- Two equal plates, 14 mm apart, join a camera arm's lower and upper links. Plastic finger guards, hung on the pins and spacers, fill the gap between the plates.
- Datum: lower link's pivot, x rearward, z up, mm.
- 12 pivots: (0, 0) and (-66, 0).
- Upper spring's 10 pin: (-62.3, 29.8), 1.5 kN over the pair.
- Levelling bars' pins, 8 stems: (23.8, 18.3), 2.5 kN; (-78.7, 27.2), 2.1 kN.
- Spacers, 8 stems: (-16, 24) and (-41.3, 24.8).
- Cover: bridge's underside at z 37, one M3 screw into each plate at x -28.
- Upper link: must stop at 60° and 170° from upright, with 55 N·m. Its top and bottom walls' inner faces lie 40 and 19 from its pivot; both end 8 along the link.
- The links' ends are open and 44 wide; no finger may get in or be caught.
- 200 a year, indoors.

Seven holes tie two parallelograms together, and their spacing decides whether the arm stays level. They are therefore reamed in one set-up, in a single plate milled from 10 mm 7075-T6. That alloy also keeps the pressed stems tight: 2.5 kN on 8 × 10 mm is 31 MPa on average, and about 160 MPa at the outer face, because the bar pulls from outside the plate. Lead-ins on both faces let the same part serve left and right.

Round the upper pivot the edge is a 40 mm drum. The upper link's top wall ends on a 40.8 mm radius, so it passes with 0.8 mm and traps nothing. A nose on the drum stops the raised link on its bottom wall; the plate's lower front edge stops the hanging one on that wall's end. There the part misses a need, for a finger can be caught from below: at 140° the wall's end is still 11 mm from the edge, and at 170° the 55 N·m close it with about 2.7 kN. The lower link's bottom wall likewise closes to 3 mm in the recess behind. No shape of this plate cures that within the brief. Only the bottom wall's end can stop the hanging link, for a nose that met the top wall at 170° would stand 21 mm below the link's axis at 60°, in the bottom wall. The folded links also lie 21 mm apart, where ISO 13854 asks 25 mm for a finger. A rubber bellows from link to link doesn't help: it must reach 90 mm with the arm stretched, but spans 43 mm with the upper link at 120° and the lower one upright. Nearly 50 mm then hang loose, and a finger pushes them into the gap.

So the need stays missed, and the lead engineer has to choose before the plate is made. Either the pivots move to at least 71 mm apart, the hanging stop goes inside the link's wrist end, and 25 mm stay free ahead of both bottom walls' ends; this redraws the guard, the cover and the cables' way too. Or this elbow stays, with the trap marked on it and the need given up. Only the first keeps fingers safe.

At the rear, three rounds of 9 mm radius, 30 mm from the lower pivot, fill the lower link's open end. One of them is the levelling pin's eye.

The top between the links is flat at z 37 for the cover, with an M3 thread 8 mm deep.

The part in FreeCAD (millimetres):

```python
"""Elbow fork plate, lying flat: the brief's z is y here, and z runs through the thickness."""

import math
import FreeCAD as App
import Part
from FreeCAD import Vector

LINK_H = 65
LINK_WALL = 3
EAR_R, WALL_END = 22, 8  # the pivots lie EAR_R above the link's underside
LOWER_BAR_LEAN = -52.5
UPPER_RANGE = (60, 170)
UPPER_BAR_LEAN = 25
PIVOT_D = 12
PIN_D = 10
EYE_R = 9
CRANK_R = 30
FORK_T = 10
STEM_D = 8
HUB_R = 15
ROOT_R = 3.2
GUARD_LOBE = 50
DRUM_R = 40
NOSE_R = 4
NOSE_U = (20, 32.8)
UPPER_SPRING = dict(outside=33, wire=5.5, coils=35, free=363, fitted=257, anchor=-7)  # 12.8 N/mm carry 36 N m within 1.4 N m
TAIL_R = 35
UPPER_TAIL_LEAN = -45
ELBOW_SPAN = 66
ELBOW_SPACER_AT, ELBOW_SCREW_X = (-16, 24), -28
ELBOW_FLAT, BRIDGE_X = 37, (-49, -33, -23, -12)  # the cover's bridge stands on the fork's flat top, and its ramps lift a finger away from both links
PITCH = {2: 0.4, 3: 0.5, 4: 0.7, 5: 0.8, 6: 1, 8: 1.25, 10: 1.5, 12: 1.75, 16: 2}
DOWEL_GRIP = 0.02
PIN_SEAT = PIN_D - DOWEL_GRIP
UP = Vector(0, 0, 1)
DOWN = Vector(0, 0, -1)
FAR = Vector(0, 1, 0)


def sin(degrees):
    return math.sin(math.radians(degrees))


def cos(degrees):
    return math.cos(math.radians(degrees))


def tan(degrees):
    return math.tan(math.radians(degrees))


def leaning(radius, lean):
    """x and z of a point at that radius and lean from a pivot."""
    return -radius * sin(lean), radius * cos(lean)


def on_link(lean, u, v, pivot_x=0):
    """x and z, from its pivot, of a point of a link that leans so."""
    return pivot_x - u * sin(lean) + v * cos(lean), u * cos(lean) + v * sin(lean)


def belt(circles):
    """The outline that wraps anticlockwise round circles (x, y, r): r > 0 a boss, r < 0 a fillet, 0 a corner."""
    following = circles[1:] + circles[:1]
    spans = []
    for (ax, ay, ar), (bx, by, br) in zip(circles, following):
        way = math.atan2(by - ay, bx - ax) + math.asin((ar - br) / math.hypot(bx - ax, by - ay))
        out = Vector(math.sin(way), -math.cos(way), 0)
        spans.append((way, Vector(ax, ay, 0) + out * ar, Vector(bx, by, 0) + out * br))
    edges = []
    for (way, start, end), (next_way, onward, _), (x, y, r) in zip(spans, spans[1:] + spans[:1], following):
        edges.append(Part.LineSegment(start, end).toShape())
        if (onward - end).Length > 1e-6:
            turn = (next_way - way) % (2 * math.pi)
            if r < 0:
                turn -= 2 * math.pi
            halfway = way + turn / 2
            middle = Vector(x + r * math.sin(halfway), y - r * math.cos(halfway), 0)
            edges.append(Part.Arc(end, middle, onward).toShape())
    return Part.Face(Part.Wire(edges))


def drill(plate, diameter, depth, mouth, out):
    """A plain hole; out points out of its mouth."""
    return plate.cut(Part.makeCylinder(diameter / 2, depth, mouth, out * -1))


def blind(plate, diameter, depth, mouth, out):
    """A hole that ends in the drill's point."""
    plate = drill(plate, diameter, depth, mouth, out)
    return plate.cut(Part.makeCone(diameter / 2, 0, diameter / 2 / tan(59), mouth - out * depth, out * -1))


def tap(plate, size, depth, mouth, out):
    """A blind tapped hole; the tap drill goes three pitches deeper."""
    plate = drill(plate, size, depth, mouth, out)
    return blind(plate, size - PITCH[size], depth + 3 * PITCH[size], mouth, out)


def lead_in(plate, diameter, mouth, out, chamfer_size=0.4):
    """A chamfer at the mouth of a bore."""
    return plate.cut(Part.makeCone(diameter / 2 + chamfer_size, diameter / 2, chamfer_size, mouth, out * -1))


def fork_plate(outline, pivots, anchors, stems, edge_taps):
    """One of a pair, drawn in x and z about its first pivot, with reamed holes for pivot pins, spring anchors, and the stems of crank pins and spacers."""
    plate = belt(outline).extrude(UP * FORK_T)
    for diameter, spots in ((PIVOT_D, pivots), (PIN_SEAT, anchors), (STEM_D, stems)):
        for x, z in spots:
            plate = drill(plate, diameter, FORK_T, Vector(x, z, FORK_T), UP)
            plate = lead_in(plate, diameter, Vector(x, z, FORK_T), UP)
            plate = lead_in(plate, diameter, Vector(x, z, 0), DOWN)
    for size, depth, x, z, way in edge_taps:
        plate = tap(plate, size, depth, Vector(x, z, FORK_T / 2), way)
    return plate.removeSplitter()


UPPER_ANCHOR, LOWER_CRANK, UPPER_CRANK = (leaning(CRANK_R, lean) for lean in (UPPER_SPRING["anchor"], LOWER_BAR_LEAN, UPPER_BAR_LEAN))
ELBOW_SPACERS = [ELBOW_SPACER_AT, on_link(UPPER_TAIL_LEAN, TAIL_R, 0, -ELBOW_SPAN)]


def lobe(bar_lean, side, pivot_x=0):
    """A round beside a crank eye. With the eyes these fill the link's open end, so that no finger gets in."""
    x, z = leaning(CRANK_R, bar_lean + side * GUARD_LOBE)
    return pivot_x + x, z, EYE_R


def drum(raised, pivot_x=0):
    """The round under a link's top wall, and its nose, on which the bottom wall lies when the link is raised so far."""
    return [(pivot_x, 0, DRUM_R), *[(*on_link(raised, u, ROOM_V[0] + NOSE_R, pivot_x), NOSE_R) for u in NOSE_U[::-1]]]


def make_elbow_fork_plate():
    raised, hanging = UPPER_RANGE
    front = -ELBOW_SPAN
    anchor, crank = (front + UPPER_ANCHOR[0], UPPER_ANCHOR[1]), (front + UPPER_CRANK[0], UPPER_CRANK[1])
    outline = [(0, 0, HUB_R), lobe(LOWER_BAR_LEAN, -1), (*LOWER_CRANK, EYE_R), lobe(LOWER_BAR_LEAN, 1), *[(x, ELBOW_FLAT + 6, -6) for x in (BRIDGE_X[-1], BRIDGE_X[0])],
               *drum(raised, front), (front, 0, HUB_R), (*on_link(hanging, WALL_END + ROOT_R, -16, front), -ROOT_R),
               (*on_link(hanging, WALL_END, -26, front), 0), (-30, -12, 0), (-21, -4, -5)]
    return fork_plate(outline, [(0, 0), (front, 0)], [anchor], [LOWER_CRANK, crank, *ELBOW_SPACERS], [(3, 8, ELBOW_SCREW_X, ELBOW_FLAT, FAR)])


LINK_V = (-EAR_R, LINK_H - EAR_R)
ROOM_V = (LINK_V[0] + LINK_WALL, LINK_V[1] - LINK_WALL)

result = make_elbow_fork_plate()
Part.show(result)
```
